Behind its thread, the steel worm of a prosthetic finger's drive has a 5.46 mm hub that must be held sideways, so that the gearmotor's thin shaft carries none of the tooth load. The worm's 9.8 mm thread goes in first, through a 10 mm reamed seat 4.5 mm long; the bearing follows over the hub from the same end. The seat's mouth widens at 45 degrees to a 10.3 mm bore. From the seat's inner end, the thread begins 0.7 mm ahead and a turning thrust washer lies 5.3 mm behind; neither may be touched. The load is 145 N when driving at up to 250 rpm, and 540 N at rest. Grease is allowed, and 1,250 a year are needed.

The thread has to pass the seat before this bearing exists, so the bush fills the whole step from 10 mm down to the hub, with a wall of 2.25 mm. It is phosphor bronze, turned and reamed in one chucking.

The outside is 10.03 mm for a press fit. A 10.25 mm collar at the back stops in the seat's 45 degree mouth, which sets the depth without a separate shoulder, and still passes the 10.3 mm bore.

At 5 mm long the bush ends level with the seat's inner end, 0.7 mm from the thread, and stays 0.3 mm off the thrust washer. The 5.5 mm bore gives 0.02 mm a side as reamed. The press fit in the 16 mm wide aluminium housing closes it by up to 0.01 mm, which leaves 0.015 mm a side, so the hub still runs free. The bore's lead-in helps it over the hub. Over the 4.7 mm that bear, 540 N makes 540 / (5.5 x 4.7) = 21 MPa at rest, and driving makes 5.6 MPa.

The model, in build123d:

```python
"""Back bush. Greased, and pressed in over the worm's hub up to its collar; it keeps the mesh's side load off the gearhead's shaft.
A drift on the worm's front end drives the thread back against it, and so pushes it out again.
It is turned about z, with the thread toward +z; the seat's inner end lies at z = -5.7."""

from build123d import *

LEAD_IN = 0.3
BACK_BUSH_D, BACK_BUSH_BORE, BACK_BUSH_L, BACK_COLLAR_D = 10, 5.5, 5, 10.25  # the worm goes in through this bush's seat
BACK_SEAT_FROM = -10.2
BACK_SEAT_TO = -5.7
PIN_D = 3
PRESS = 0.03
BUSH_BORE = PIN_D + 0.02  # default for bushes on a 3 mm pin; this bush has its own bore
CUT = Mode.SUBTRACT


def outline(corners):
    """A face through corners (x, y) or (x, y, radius)."""
    turn = sum(a[0] * b[1] - b[0] * a[1] for a, b in zip(corners, (*corners[1:], corners[0])))
    face = Face(Wire.make_polygon([c[:2] for c in (corners if turn > 0 else corners[::-1])]))
    for c in corners:
        if len(c) > 2:
            face = face.fillet_2d(c[2], [face.vertices().sort_by_distance((*c[:2], 0))[0]])
    return face


def sink(d, at, way):
    """A 90 degree countersink, d across at its mouth."""
    return Solid.make_cone(d / 2 + 0.2, 0, d / 2 + 0.2, Plane(Vector(at) - Vector(way) * 0.2, z_dir=way))


def mouth(d, at, way):
    """The lead-in of a bore."""
    return sink(d + 2 * LEAD_IN, at, way)


def turned(profile):
    """A piece turned about z from its half section (diameter, z)."""
    with BuildPart() as p:
        with BuildSketch(Plane.XZ):
            add(outline([(d / 2, z) for d, z in profile]))
        revolve(axis=Axis.Z)
    return p.part


def back_cone(d):
    """The place (diameter, z) on the lead-in of the back bush's seat, which the bush's collar stops in."""
    return d, BACK_SEAT_FROM - (d - BACK_BUSH_D) / 2


BACK_BUSH = ((BACK_BUSH_D - 0.2, BACK_SEAT_TO), (BACK_BUSH_D + PRESS, BACK_SEAT_TO - LEAD_IN), back_cone(BACK_BUSH_D + PRESS),
             back_cone(BACK_COLLAR_D), (BACK_COLLAR_D, BACK_SEAT_TO - BACK_BUSH_L))


def bush(profile, bore=BUSH_BORE):
    return turned(((bore, profile[0][1]), *profile, (bore, profile[-1][1])))


with BuildPart() as p:
    add(bush(BACK_BUSH, BACK_BUSH_BORE))
    add(mouth(BACK_BUSH_BORE, (0, 0, BACK_SEAT_TO), (0, 0, -1)), mode=CUT)

result = p.part
```
